Four small electronic units need a second floor inside a rover's electronics box. Datum is the middle of the new floor, x along its length.

It stands on four posts at x ±99, y ±14 mm, placed in the gaps between the units below, and M3 screws enter them from above. The units stand side by side, each with 2 mm thick ears and two M3 screws on its middle line:

- 56 × 62 mm at x −67, screws at y ±26.5
- 32 × 46 mm at x −21, y ±18.5
- 38 × 62 mm at x 16, y ±26.5
- 56 × 62 mm at x 65, y ±26.5

Together they weigh 0.2 kg and give off several watts. Don't reach beyond 40 mm in y, or you cover a computer that has to be lifted out. Each unit must come off from above. Three a year.

Removing units from above means their screws need threads in the plate, since nobody can hold a nut beneath. That sets the thickness. In 3 mm of 6061-T6 an M3 thread has six turns, enough for units of under 0.1 kg each. Bending doesn't matter, with 2 N spread over a 198 mm span.

The outline is a plain rectangle, 210 × 72 mm with 5 mm corners. Its length leaves 6 mm from the post screws' centres to the ends, which is 4.3 mm of metal outside their holes. Its width gives the 62 mm units 5 mm at each side and stops 4 mm short of the limit over the computer.

Four 3.4 mm holes fit the posts and eight tapped holes take the units. The plate is laser-cut flat, with the small holes drilled and tapped after. Aluminium also spreads the units' heat, which a plastic shelf would not.

CAD program (build123d, mm):

```python
"""Upper plate. Drawn from the middle of the electronics box: the plate's own middle, the brief's datum, lies at x -49, y 34, and its underside at z = 0."""

import math
from build123d import *

CLEAR = {2: 2.4, 2.5: 2.9, 3: 3.4, 4: 4.5, 5: 5.5}
UPPER_PLATE = (210, 72, 3)


def tan(a):
    return math.tan(math.radians(a))


def corners(x, y):
    return [(x, y), (-x, y), (-x, -y), (x, -y)]


Z = Vector(0, 0, 1)
HIGH = (Align.CENTER, Align.CENTER, Align.MAX)


def at(point, out=Z, x=None):
    """A place whose z points along out."""
    return Plane(origin=point, z_dir=out, x_dir=x).location


def on(z, points, out=Z):
    return [at((*p, z), out) for p in points]


def rounded(size, radius, z=0, grow=0):
    with BuildSketch(Plane.XY.offset(z)) as sketch:
        RectangleRounded(size[0] + 2 * grow, size[1] + 2 * grow, radius + grow)
    return sketch.sketch


def drill(d, depth, places, point=False):
    """Holes that go in against each place's z."""
    with Locations(*places):
        Cylinder(d / 2, depth, align=HIGH, mode=Mode.SUBTRACT)
        if point:
            with Locations((0, 0, -depth)):
                Cone(0, d / 2, d / 2 / tan(59), align=HIGH, mode=Mode.SUBTRACT)


UPPER_AT = (-49, 34)
UPPER_UNITS = {"Head driver": ((56, 62, 18), [(-116, 34)]), "Inertial unit": ((32, 46, 14), [(-70, 34)]), "Network switch": ((38, 62, 16), [(-33, 34)]), "Radio": ((56, 62, 16), [(16, 34)])}
UPPER_POSTS = [(UPPER_AT[0] + x, UPPER_AT[1] + y) for x, y in corners(UPPER_PLATE[0] / 2 - 6, UPPER_PLATE[1] / 2 - 22)]


def unit_screws(size, point=(0, 0)):
    return [(point[0], point[1] + s * (size[1] / 2 - 4.5)) for s in (1, -1)]


t = UPPER_PLATE[2]
with BuildPart() as plate:
    extrude(Pos(*UPPER_AT) * rounded(UPPER_PLATE, 5), t)
    drill(CLEAR[3], t, on(t, UPPER_POSTS))
    drill(3, t, on(t, [p for size, places in UPPER_UNITS.values() for point in places for p in unit_screws(size, point)]))

result = plate.part
```
